- Closes the back of a 1U rack power strip whose front frame holds all the fittings.
- Depths are taken from the strip's front face, x and y from its centre.
- The frame is 447 x 44 mm outside down to 30.6 mm, then steps in. From 34 to 46 mm its lips measure 443.6 x 40.6 mm outside.
- M3 threads in the lips, 41 mm deep: x = -109 and 73 above and below, y = ±13 in each end. The screws are countersunk, head 5.6 mm, 90 degrees.
- The rack pitch is 44.45 mm, so nothing may stand above the 44 mm outline.
- Terminals reach 45.5 mm deep, and the bends of the insulated wires about 53 mm. The back must clear them and may lie up to 66 mm deep.
- An M4 earth stud with an 8 mm flange is welded inside at x = 205, y = 0.
- Indoor air, up to 40 °C. 20,000 a year.

This is a plain tray 23 mm deep, which puts the back of the strip at 57 mm. Its floor lies 55.5 mm deep, 10 mm behind the terminals and about 2.5 mm behind the wires' bends. The back is well inside the 66 mm limit.

It is 1.5 mm DC01 steel. Inside it measures 444 x 41 mm, so in bare metal it slides over the lips with 0.2 mm to spare on every side while its outside stays flush with the frame. The frame is powder-coated too, and a coat is 0.06 to 0.1 mm thick. Two coats facing each other would take most or all of the 0.2 mm, so the shell's walls stay free of powder inside, which leaves about 0.1 mm.

The sheet also suits the screws. A 5.6 mm head over a 3.4 mm hole needs a cone 1.1 mm deep. That fits in 1.5 mm and keeps the heads within the 44 mm outline; 1 mm sheet would be too thin.

The walls are straight, so a progressive die can fold them as well as pierce the holes and coin the countersinks. Corners are left open by 0.3 mm. Zinc and powder follow once the stud is welded on; the stud and the inside of the walls are masked from the powder.

CAD program (FreeCAD, mm):

```python
"""Rear shell.

x runs along the strip as in the brief, but y points down. z = 0 is the outside of the back, from which the functions
count depth, and z points out of it: what lies d deep from the strip's front is at z = d - DEPTH.
"""

import FreeCAD as App
import Part
from FreeCAD import Vector

LENGTH, HEIGHT, DEPTH = 447, 44, 57
SHEET, BEND_R = 1.5, 0.75
FOLD = SHEET + BEND_R  # outside radius of a fold
CORNER_GAP = 0.3  # open corners between the walls
SEAM = 34  # from the front to the rear shell's edge
SCREW_DEPTH = 41  # case screws, from the front
TOP_SCREWS = (-109, 73)  # the same two underneath
END_HOLES = (-13, 13)  # y of the case screws in an end, the same in both ends
SCREW_HEAD = 5.6
SCREW_HOLE = 3.4


def wall_edges(depth):
    """The side edge of a long wall and of an end wall as (half length, depth); the end walls stand between the long ones."""
    x, y = LENGTH / 2, HEIGHT / 2 - SHEET - CORNER_GAP
    return [
        [(fold, 0), (fold, FOLD), (wall, FOLD), (wall, depth)]
        for fold, wall in ((x - FOLD, x), (HEIGHT / 2 - FOLD, y))
    ]


def rounded_block(half, top, depth, radius):
    """Long block from top down to depth, with its two upper edges along x rounded."""
    block = Part.makeBox(2 * LENGTH, 2 * half, depth - top, Vector(-LENGTH, -half, -depth))
    edges = [
        e
        for e in block.Edges
        if all(abs(v.Z + top) < 1e-6 for v in e.Vertexes) and abs(e.Vertexes[0].Y - e.Vertexes[1].Y) < 1e-6
    ]
    return block.makeFillet(radius, edges)


def walls(across, edge):
    """The panel with two opposite walls, which run along x."""
    half, depth = across / 2, edge[-1][1]
    points = [Vector(-u, -across, -z) for u, z in edge] + [Vector(u, -across, -z) for u, z in edge[::-1]]
    outline = Part.Face(Part.makePolygon(points + points[:1])).extrude(Vector(0, 2 * across, 0))
    outside = rounded_block(half, 0, depth, FOLD)
    inside = rounded_block(half - SHEET, SHEET, depth, BEND_R)
    return outside.cut(inside).common(outline)


def tray(depth):
    long_edge, end_edge = wall_edges(depth)
    ends = walls(LENGTH, end_edge).rotated(Vector(0, 0, 0), Vector(0, 0, 1), 90)
    return walls(HEIGHT, long_edge).fuse(ends).removeSplitter()


def screw_hole(position, inward):
    """Hole with a 90 degree countersink, from the outside of a wall."""
    hole = Part.makeCylinder(SCREW_HOLE / 2, SHEET, position, inward)
    sink = Part.makeCone(SCREW_HEAD / 2, SCREW_HOLE / 2, (SCREW_HEAD - SCREW_HOLE) / 2, position, inward)
    return hole.fuse(sink)


z = SCREW_DEPTH - DEPTH
shell = tray(DEPTH - SEAM)
for s in (1, -1):
    # lower (s = 1) or upper (s = -1) wall
    for x in TOP_SCREWS:
        shell = shell.cut(screw_hole(Vector(x, s * HEIGHT / 2, z), Vector(0, -s, 0)))
    for y in END_HOLES:
        shell = shell.cut(screw_hole(Vector(s * LENGTH / 2, y, z), Vector(-s, 0, 0)))

result = shell
Part.show(result)
```
